Four ink trays of a printing machine stand on adjustable slides, and this beam carries them all. Measured from the middle of its underside, it rests on two supports at ±127 mm, each 36 wide. Slides 96 wide stand at ±65 and ±195 and shift sideways by 5 each way on a 60° dovetail whose neck is 60 and whose height is 7, starting 20 above the underside; each has a 4 mm stop pin, 18 ahead of the middle, which reaches down to 23. An adjusting nut for each slide is fixed to the front face, 57 ahead of the middle and 10 high, and end plates close the dovetail. One pad alone may press on an outer tray with 1,178 N; 200 are needed a year.

All four slides need one straight guide, so a single dovetail runs the whole length. I mill it with its shoulders in one set-up from 6061 flat bar, 114 wide and 496 long, and anodise it. The length just covers an outer slide at the end of its travel.

An outer tray overhangs its support by 68. With 1,178 N that gives 80 N m, about 9 MPa through the bolt holes, and the beam sinks there by less than 0.07 mm.

Four M8 screws hold it to the supports. Their heads are sunk 9 into the shoulders and end 1 below the surface, so the slides pass over them. Four slots in the dovetail's top, 5 wide, stop the pins after exactly 5 each way. The front has M4 threads for the adjusting nuts and the ends have M8 threads for the end plates.

The part in build123d (millimetres):

```python
"""Stage beam."""

import functools
import math
from dataclasses import dataclass, replace
from build123d import *

ADD = Mode.ADD
CUT = Mode.SUBTRACT
BACK = (1, 0, 0)
LEFT = (0, 1, 0)
UP = (0, 0, 1)
DOWN = (0, 0, -1)
PITCH = {3: 0.5, 4: 0.7, 5: 0.8, 6: 1, 8: 1.25, 10: 1.5, 12: 1.75}  # ISO 261, coarse
CORE = {3: 2.5, 4: 3.3, 5: 4.2, 6: 5, 8: 6.8, 10: 8.5, 12: 10.2}  # tap drills
CLEAR = {3: 3.4, 4: 4.5, 5: 5.5, 6: 6.6, 8: 9, 10: 11}  # ISO 273, medium
CAP_HEAD = {3: (5.5, 2.5), 4: (7, 3), 5: (8.5, 4), 6: (10, 5), 8: (13, 6), 10: (16, 8)}  # ISO 4762: head, key
COUNTERBORE = {3: 6.5, 4: 8.2, 5: 9.8, 6: 11.2, 8: 14.5, 10: 17.5}
BUTTON_HEAD = {3: (5.7, 1.65, 2), 4: (7.6, 2.2, 2.5), 5: (9.5, 2.75, 3), 6: (10.5, 3.3, 4)}  # ISO 7380: head, height, key
SET_KEY = {4: 2, 5: 2.5, 6: 3, 8: 4}  # ISO 4026
CLINCH = {4: (5.4, 7.9), 5: (6.4, 8.7)}  # self-clinching nuts: shank, body
FLANK = math.tan(math.radians(30))  # all dovetails are of 60 degrees
BRASS_TIP = (1.9, 0.9)  # of a set screw M4: diameter and length
ORIGIN = [(0, 0, 0)]
HERE = Location()


def both(half):
    return -half, half


def step(point, way, by):
    return tuple(round(p + w * by, 3) for p, w in zip(point, way))


def against(way):
    return tuple(-w for w in way)


def facing(point, way, across=None):
    """The place at point whose z is way."""
    return Location(Plane(point, across or (LEFT if abs(way[0]) > 0.99 else Vector(BACK) - Vector(way).normalized() * Vector(way).normalized().X), way))


def mirrored(half):
    """A whole outline from its half on the positive side."""
    return [*half, *[(-p[0], *p[1:]) for p in reversed(half)]]


def outline(axis, at, points):
    """A sketch square to axis. Points are (y, z), (x, z) or (x, y); a third number rounds that corner."""
    plane = {"x": Plane.YZ.offset(at), "y": Plane.XZ.offset(-at), "z": Plane.XY.offset(at)}[axis]
    with BuildSketch(plane) as sketch:
        Polygon(*[p[:2] for p in points], align=None)
        for u, v, radius in [p for p in points if len(p) > 2 and p[2]]:
            fillet(sketch.vertices().sort_by_distance((u, v, 0))[0], radius)
    return sketch.sketch


def prism(axis, span, points, mode=ADD):
    """An outline extruded along an axis, over span."""
    extrude(outline(axis, min(span), points), abs(span[1] - span[0]), dir={"x": BACK, "y": LEFT, "z": UP}[axis], mode=mode)


def turned(profile, points=ORIGIN, way=UP, mode=ADD):
    """A profile of (diameter, height) pairs, revolved about way at each of the points."""
    with BuildSketch(Plane.XZ) as sketch:
        Polygon(*[(d / 2, z) for d, z in profile], align=None)
    solid = Solid.revolve(sketch.sketch.face(), 360, Axis.Z)
    add([facing(p, way) * solid for p in points], mode=mode)


def rod(points, way, d, length, mode=ADD, edge=0):
    ends = [(d - 2 * edge, 0), (d, edge), (d, length - edge), (d - 2 * edge, length)] if edge else [(d, 0), (d, length)]
    turned([(0, 0), *ends, (0, length)], points, way, mode)


def hole(points, way, d, depth):
    rod(points, way, d, depth, CUT)


def tapped(points, way, d, depth, through=False):
    """A thread at its major diameter; a blind one with the rest of its core hole."""
    below = depth + 2.5 * PITCH[d]
    end = [(0, depth)] if through else [(CORE[d], depth), (CORE[d], below), (0, below + 0.3 * CORE[d])]
    turned([(0, 0), (d, 0), (d, depth), *end], points, way, CUT)


def slot(axis, span, start, end, width, mode=CUT):
    """A slot with round ends between two centres."""
    with BuildSketch({"x": Plane.YZ.offset(span[0]), "y": Plane.XZ.offset(-span[0]), "z": Plane.XY.offset(span[0])}[axis]) as sketch:
        SlotCenterPoint(((start[0] + end[0]) / 2, (start[1] + end[1]) / 2), end, width)
    extrude(sketch.sketch, span[1] - span[0], dir={"x": BACK, "y": LEFT, "z": UP}[axis], mode=mode)


def hexagon(points, way, flats, length, mode=ADD):
    with BuildSketch() as sketch:
        RegularPolygon(flats / 2, 6, major_radius=False)
    solid = Solid.extrude(sketch.sketch.face(), (0, 0, length))
    add([facing(p, way) * solid for p in points], mode=mode)


def dovetail(middle, root, crest, neck, play=0):
    """Section of a dovetail: neck wide at the level root, wider at the level crest."""
    narrow = neck / 2 + play
    wide = narrow + abs(crest - root) * FLANK
    return [(middle - narrow, root), (middle + narrow, root), (middle + wide, crest), (middle - wide, crest)]


@dataclass(frozen=True)
class Screws:
    """A set of like screws: where their heads bear, the way they point, the length that they clamp, and the units that have them."""
    name: str
    kind: str
    d: int
    length: int
    seats: list
    way: tuple
    grip: float = 0
    units: tuple = (HERE,)

    def on(self, unit, own=None):
        """The same screws, as a piece of another unit sees them."""
        moves = [unit.inverse() * u for u in ([own] if own else self.units)]
        way = (Location((0, 0, 0), moves[0].orientation) * Pos(self.way)).position
        return replace(self, seats=[tuple((m * Pos(p)).position) for m in moves for p in self.seats], way=tuple(round(w, 9) for w in way))

    def clear(self, sunk=0, through=None, play=0, washer=0):
        """Clearance holes, with counterbores if the heads are sunk; play widens both, for a setting."""
        bore, wide = CLEAR[self.d] + play, COUNTERBORE[self.d] + play
        head = [(0, -sunk), (wide, -sunk), (wide, washer)] if sunk else [(0, 0)]
        turned([*head, (bore, washer), (bore, through or self.grip), (0, through or self.grip)], self.seats, self.way, CUT)

    def pierce(self, sheet):
        """Holes for their self-clinching nuts, in a sheet too thin to tap."""
        hole([step(p, self.way, self.grip) for p in self.seats], self.way, CLINCH[self.d][0], sheet)

    def nuts(self, sheet):
        return [u * facing(step(p, self.way, self.grip + sheet), self.way) * make_clinch_nut(self.d) for u in self.units for p in self.seats]

    def tap(self, through=0, lead=0):
        """Their threads: blind, or through a wall of that thickness; lead starts them early, on a drafted face."""
        mouths = [step(p, self.way, self.grip - lead) for p in self.seats]
        tapped(mouths, self.way, self.d, lead + (through or math.ceil(self.length - self.grip + 2 * PITCH[self.d])), bool(through))

    def copies(self):
        return [u * facing(p, against(self.way)) * make_screw(self.kind, self.d, self.length) for u in self.units for p in self.seats]

    def names(self, unit=None):
        count = len(self.seats)
        numbers = range(count * len(self.units)) if unit is None else range(unit * count, (unit + 1) * count)
        return [f"{self.name}-{n + 1}" for n in numbers]


CAP, BUTTON, GRUB, TIPPED, THUMB, PIVOT, HINGE, GUIDE, KING = "ISO4762", "ISO7380", "ISO4026", "brass tip", "thumb", "pivot", "hinge", "guide", "king"
SHOULDER = {PIVOT: (6, 4, 10, 4.5), HINGE: (6, 6, 10, 4.5), GUIDE: (8, 16, 13, 5.5), KING: (10, 10, 16, 7)}  # shoulder diameter and length; diameter and height of the ISO 7379 head
THUMB_HEAD = {4: (16, 9.5), 5: (20, 11.5)}  # DIN 464


@functools.cache
def make_screw(kind, d, length):
    shank = [(0, -length), (0.8 * d, -length), (d, 0.1 * d - length)]
    with BuildPart() as screw:
        if kind == CAP:
            (head, key), top = CAP_HEAD[d], d
            turned([*shank, (d, 0), (head, 0), (head, 0.9 * d), (0.9 * head, d), (0, d)])
        elif kind == BUTTON:
            head, top, key = BUTTON_HEAD[d]
            turned([*shank, (d, 0), (head, 0), (head, 0.15 * top), (0.85 * head, 0.55 * top), (1.3 * key, top), (0, top)])
        elif kind == GRUB:
            top, key = 0, SET_KEY[d]
            turned([*shank, (d, 0), (0, 0)])
        elif kind == TIPPED:  # drawn in one with its tip
            (tip, out), top, key = BRASS_TIP, 0, SET_KEY[d]
            turned([(0, -length), (tip, -length), (tip, out - length), *[(u, z + out) for u, z in shank[1:]], (d, 0), (0, 0)])
        elif kind == THUMB:
            (head, top), key = THUMB_HEAD[d], 0
            turned([*shank, (d, 0), (head / 2, 0), (head / 2, 0.6 * top), (head, 0.6 * top), (head, top - 0.5), (head - 1, top), (0, top)])
        else:
            (pin, reach, head, top), key = SHOULDER[kind], CAP_HEAD[d][1] - 1
            turned([*shank, (d, -reach), (pin - 0.04, -reach), (pin - 0.04, 0), (head, 0), (head, top - 0.5), (head - 1, top), (0, top)])
        if key:
            hexagon([(0, 0, top)], DOWN, key, 0.35 * d if kind == BUTTON else 0.55 * d, CUT)
    return screw.part


def make_clinch_nut(d):
    shank, body = CLINCH[d]
    with BuildPart() as part:
        turned([(d, -0.9), (shank, -0.9), (shank, 0), (body, 0), (body, 2), (d, 2)])
    return part.part


STATION_PITCH = 130
STATIONS = [(i - 1.5) * STATION_PITCH for i in range(4)]
TAIL = 7
STAGE_X, STAGE_Z, PACKER_SHEET = 320, 823, 12.7
STAGE_BEAM = Pos(STAGE_X, 0, STAGE_Z)
STAGES = tuple(Pos(STAGE_X, y, STAGE_Z) for y in STATIONS)
STAGE_LONG, STAGE_HALF, STAGE_LEVELS = 57, 48, (20, 45, 72, 90)
STAGE_TRIM = 5
STAGE_BEAM_HALF = STATIONS[-1] + STAGE_HALF + STAGE_TRIM
STAGE_NECKS = (60, 50)
STAGE_PIN = 4
STAGE_PIN_X = (-18, 38)
CROSS_TRIM_AT = (-70, 10)
TRIM_NUT_Y, TRIM_NUT_FLANGE = (-37, -23), 5
PACKER_Y, STAGE_END_SHEET = 127, 6.35


def grid(us, vs):
    return [(u, v) for u in us for v in vs]


STAGE_BOLTS = Screws("Stage beam screw", CAP, 8, 35, [(x, y, 11) for x, y in grid(both(45), both(PACKER_Y))], DOWN, 11 + PACKER_SHEET, (STAGE_BEAM,))
STAGE_END_SCREWS = [Screws(name, CAP, 8, 20, [(x, s * (STAGE_BEAM_HALF + STAGE_END_SHEET), 12) for x in both(13)], (0, -s, 0), STAGE_END_SHEET, (STAGE_BEAM,)) for name, s in (("Right stage end screw", -1), ("Left stage end screw", 1))]
TRIM_NUT_SCREWS = Screws("Trim nut screw", BUTTON, 4, 12, [(-STAGE_LONG - TRIM_NUT_FLANGE, TRIM_NUT_Y[1] + y, CROSS_TRIM_AT[1]) for y in (9, 21)], BACK, TRIM_NUT_FLANGE, STAGES)


def stage_beam_section():
    tail = dovetail(0, STAGE_LEVELS[0], STAGE_LEVELS[0] + TAIL, STAGE_NECKS[0])
    return mirrored([(STAGE_LONG, 0), (STAGE_LONG, STAGE_LEVELS[0]), tail[1], tail[2]])


top = STAGE_LEVELS[0] + TAIL
with BuildPart() as beam:
    prism("y", both(STAGE_BEAM_HALF), stage_beam_section())
    for y in STATIONS:  # each cross slide's stop pin runs in a slot
        slot("z", (top - 5, top), (STAGE_PIN_X[0], y - STAGE_TRIM + 0.5), (STAGE_PIN_X[0], y + STAGE_TRIM - 0.5), STAGE_PIN + 1)
    STAGE_BOLTS.clear(STAGE_LEVELS[0] - 11)
    for screws in (*STAGE_END_SCREWS, TRIM_NUT_SCREWS):
        screws.on(STAGE_BEAM).tap()

result = beam.part
```
